- Job: at each of twelve screws, hold a cabinet's polypropylene side sheet to a steel frame tube, yet let the sheet slide as it warms.
- Tube: 25.4 mm square, wall 2.1, inner corners of 1.1 mm radius. The wall next to the sheet has a 13 mm hole; the opposite wall has a 17 mm hole in line with it, through which everything is fitted.
- Sheet: lies 0.5 mm off the tube, with a flush M5 threaded insert on the holes' axis.
- Screw: M5 cap screw, head 8.5 mm, tightened from inside the tube.
- Motion: the sheet must be free to move 3 mm each way along the tube and 1.5 mm each way across it, for its growth and for errors of the welded frame.
- The shell's weight rests elsewhere.
- Indoors, 20 to 40 °C. 1,800 a year.

The screw has to be tight while the sheet stays loose, so it must clamp something other than the tube. A flanged bush does that. Its neck is 2.6 mm long, the 2.1 wall plus the 0.5 gap, so the screw pulls the neck onto the sheet and its insert and never pinches the tube.

The neck is 7 mm across in a 13 mm hole, which gives the 3 mm of float along the tube. Across it, the flange reaches the tube's rounded inner corner after 1.5 mm. The flange is 15.875 mm: it passes the 17 mm hole on the way in, but cannot follow the neck through the 13 mm one. It is 1.5 mm thick, and the bore is 5.3 mm for the M5 screw.

I make it of 304, because a plastic neck only 0.85 mm thick would creep under the screw and let it loosen. The flange keeps the diameter of 5/8 in bar, so the lathe only turns the neck, drills and parts off.

The model, in CadQuery:

```python
"""Shell bush."""

import cadquery as cq

SHELL_PLAY = 0.5  # between each side and the frame
TUBE_WALL = 2.1
SLIDER_NECK = (7, TUBE_WALL + SHELL_PLAY)
SLIDER_FLANGE = (15.875, 1.5)


WASHER = {4: (4.3, 9, 0.8), 5: (5.3, 10, 1), 6: (6.4, 12, 1.6), 8: (8.4, 16, 1.6)}


def make_sliding_bush(screw, neck, length):
    """The screw clamps its neck, and leaves the plastic sheet free to grow."""
    inner, (flange, t) = WASHER[screw][0] / 2, SLIDER_FLANGE
    return (
        cq.Workplane("XY")
        .circle(flange / 2)
        .circle(inner)
        .extrude(t)
        .union(cq.Workplane("XY").circle(neck / 2).circle(inner).extrude(-length))
    )


result = make_sliding_bush(5, *SLIDER_NECK)
```
